- Fixes a moving part of a small gantry to its toothed belt. The same piece serves in three places.
- Belt: GT2, 2 mm pitch, 6 mm wide, endless, so it can't be threaded through a closed hole.
- Datum: the mounting face, z = 0, and the belt's pitch line, y = 0, with the teeth toward +y. The belt's near edge runs at z = 0.3.
- Mounting: two M3 threads, 12 mm apart along the belt, at y = 5.6.
- Room: the returning run's teeth come to y = 9.2; a plate lies at z = 10.2. The part it sits on is 35 mm long.
- Load: 26 N along the belt at peak, reversing many times a second.
- Indoors, with dust and some smoke.
- 12,000 a year.

An endless belt has to go in sideways. The clamp is therefore a block with a toothed slot, 6.3 mm deep, open toward the mounting face. It is pressed over the belt's edge, and screwing it down shuts the slot.

The slot is 20 mm long with ten tooth grooves, so at 26 N each tooth carries about 2.6 N. The teeth hold the belt; the screws don't have to squeeze it.

At 12,000 a year moulding suits it, since the fine grooves come from one blade in the core. Glass-filled nylon keeps them stiff. The wall behind the belt is about 2.2 mm thick and the roof 1.5 mm.

Both screw lugs lie on the toothed side, between the two runs. They reach y = 8.8, which clears the returning teeth by 0.4 mm. They are 5.5 mm high, so the screw heads stay below the block's 7.8 mm top. Half a degree of draft frees the outside.

The part in build123d (millimetres):

```python
"""Belt clamp. The belt's pitch line runs along x through the toothed slot; screwed down, the slot's open side is shut."""

from build123d import *

BELT_PITCH = 2
BELT_BACK = 0.38
BELT_LAND = 0.25
BELT_TOOTH = 0.7
CLAMP_L, CLAMP_H, CLAMP_SLOT, CLAMP_BOSS, CLAMP_SCREWS = 20, 7.8, 6.3, 5.5, (6, 5.6)

with BuildPart() as clamp:
    with BuildSketch():
        RectangleRounded(CLAMP_L, 5.2, 0.6)
    extrude(amount=CLAMP_H, taper=0.5)
    with BuildSketch():
        with Locations(*[(s * CLAMP_SCREWS[0], CLAMP_SCREWS[1]) for s in (-1, 1)]):
            Circle(3.2)
            Rectangle(6.4, CLAMP_SCREWS[1] - 2, align=(Align.CENTER, Align.MAX))
    extrude(amount=CLAMP_BOSS, taper=0.5)
    with Locations(*[(s * CLAMP_SCREWS[0], CLAMP_SCREWS[1], CLAMP_BOSS) for s in (-1, 1)]):
        Hole(1.65)
    with BuildSketch():
        with Locations((0, -BELT_BACK)):
            Rectangle(CLAMP_L, BELT_BACK + BELT_LAND + 0.3, align=(Align.CENTER, Align.MIN))
        with Locations((0, BELT_LAND + 0.1)):
            with GridLocations(BELT_PITCH, 0, CLAMP_L // BELT_PITCH, 1):
                Circle(BELT_TOOTH - 0.05)
    extrude(amount=CLAMP_SLOT, mode=Mode.SUBTRACT)

result = clamp.part
```
